- Carries the root of a satellite's fold-out wing and stops it square to the wall.
- Datum: x from the wall's middle, y rearward from the satellite's front face, z outward from the wall's inner face.
- Hinge pin: 1.96 across, along x at y 14.5, z 4.5, with clips 64.2 apart.
- Wing leaf: 51.6 wide, swings 90 degrees. Open, its back lies at y 16.5 and its tails reach in to z -3.5. Folded, its back lies at z 2.5. Open, the wider wing plate starts at z 7.5.
- Two sprung lock pins in the leaf's sides, noses 1.97 across, at y 14.25, z 0.7 when open. Wires push them back from outside.
- Spring leg: lies along y to 22.5, underside at z 2, pressing inward with 9 N.
- Nose plate: rear face y 3, M2.5 screws at x ±29, z -2.5.
- Wall: 2 thick, starts at y 23.2, M2.5 screws at x ±28, y 28.
- Stop blow: 2.6 N m, 4.3 undamped.
- 8 a year.

At a tail's end, 8 from the pin, the blow of 4.3 N m makes 540 N, and the pin passes the same force to two cheeks. I mill the bracket from hard 7075 with cheeks 6 thick: 270 / (1.96 x 6) = 23 MPa in each pin hole.

The cheeks stand 52 apart, 0.2 clear of the leaf on each side, and measure 64 outside, just within the clips. They end at z 6.8, 0.7 short of the open wing's plate. Between them the front is open, so the tails can swing.

The ledge at y 16.5 catches both tails. A 4 mm relief in each of its corners removes the cutter's radius, which would hold the tails off. Its top at z 2 runs back to y 23 and carries the spring's leg.

Through holes of 2 in the cheeks take the lock pins and let the wires in. A 6 thick foot reaches under the wall to y 33 for its screws. The nose plate's screws enter the cheeks end-on.

The model, in build123d:

```python
"""Hinge bracket."""

from build123d import *

INNER, WALL, END_T = 92, 2, 3  # room between the walls, their thickness, end plates
WALL_SCREW_U = 28
PITCH = {2: 0.4, 2.5: 0.45, 3: 0.5, 6: 1}
RUN_OUT, POINT = 1, 0.3  # a blind hole is drilled this far past its thread; a drill's point per diameter
LEAD_IN = 0.3  # the chamfer at the mouth of a seat
HINGE_V = 50.5
HINGE_AFT = 14.5
PIN_D = 2
BRACKET_W, CHEEK, BRACKET_T, BRACKET_END = 64, 6, 6, 33
CHEEK_END, CHEEK_OVER, LEDGE_END, RELIEF_D = 17, 2.3, 23, 4
BRACKET_SCREW_AFT, PLATE_SCREW_U, PLATE_SCREW_V, PLATE_SCREW_DEPTH = 28, 29, 43.5, 6
LEAF_BACK = 2
LOCK_R = 3.8
LOCK_UP = 0.25
LOCK_HOLE = 2
LOCK_SHOULDER_U = BRACKET_W / 2 - CHEEK
UP = (Align.CENTER, Align.CENTER, Align.MIN)


def facing(at, way):
    """The place at a point, with z along a way."""
    return Plane(at, z_dir=way).location


def turned(outline):
    with BuildPart() as solid:
        with BuildSketch(Plane.XZ):
            Polygon(*outline, align=None)
        revolve(axis=Axis.Z)
    return solid.part


def drilled(d, depth):
    return turned([(0, 0), (0, -depth - POINT * d), (d / 2, -depth), (d / 2, 0)])


def seat(d, depth):
    return turned([(0, 0), (0, -depth - POINT * d), (d / 2, -depth), (d / 2, -LEAD_IN), (d / 2 + LEAD_IN, 0)])


def tapped(d, depth):
    core, floor = d - PITCH[d], -depth - RUN_OUT * max(1, d / 3)
    return turned([(0, 0), (0, floor - POINT * core), (core / 2, floor), (core / 2, -depth), (d / 2, -depth), (d / 2, 0)])


def cut(hole, places):
    with Locations(*places):
        add(hole, mode=Mode.SUBTRACT)


def on_top(points, z):
    return [Pos(x, y, z) for x, y in points]


AXIS_Z = HINGE_V - INNER / 2  # the hinge line, outside the wall's inner face
LEDGE_AFT = HINGE_AFT + LEAF_BACK
BRACKET_PIN_HOLES = [facing((s * BRACKET_W / 2, HINGE_AFT, AXIS_Z), (s, 0, 0)) for s in (-1, 1)]
BRACKET_LOCK_HOLES = [facing((s * BRACKET_W / 2, HINGE_AFT - LOCK_UP, AXIS_Z - LOCK_R), (s, 0, 0)) for s in (-1, 1)]
BRACKET_PLATE_HOLES = [facing((s * PLATE_SCREW_U, END_T, PLATE_SCREW_V - INNER / 2), (0, -1, 0)) for s in (-1, 1)]
BRACKET_WALL_HOLES = [(s * WALL_SCREW_U, BRACKET_SCREW_AFT) for s in (-1, 1)]
BRACKET_RELIEFS = [(s * (LOCK_SHOULDER_U - RELIEF_D / 2), LEDGE_AFT) for s in (-1, 1)]

with BuildPart() as bracket:
    with BuildSketch(Plane.YZ):
        Polygon((END_T, -BRACKET_T), (BRACKET_END, -BRACKET_T), (BRACKET_END, 0), (LEDGE_END, 0), (LEDGE_END, WALL), (CHEEK_END, WALL),
                (CHEEK_END, AXIS_Z + CHEEK_OVER), (END_T, AXIS_Z + CHEEK_OVER), align=None)
    extrude(amount=BRACKET_W / 2, both=True)
    with Locations((0, 0, WALL)):  # between the cheeks; the leaf's tails land on the ledge behind
        Box(2 * LOCK_SHOULDER_U, 2 * LEDGE_AFT, 4 * BRACKET_T, mode=Mode.SUBTRACT)
        Box(2 * LOCK_SHOULDER_U, 2 * BRACKET_END, BRACKET_T, align=UP, mode=Mode.SUBTRACT)
    with Locations(*BRACKET_RELIEFS):
        Hole(RELIEF_D / 2)
    cut(seat(PIN_D, CHEEK), BRACKET_PIN_HOLES)
    cut(drilled(LOCK_HOLE, CHEEK), BRACKET_LOCK_HOLES)
    cut(tapped(2.5, PLATE_SCREW_DEPTH), BRACKET_PLATE_HOLES)
    cut(drilled(2.5, BRACKET_T), on_top(BRACKET_WALL_HOLES, 0))

result = bracket.part
```
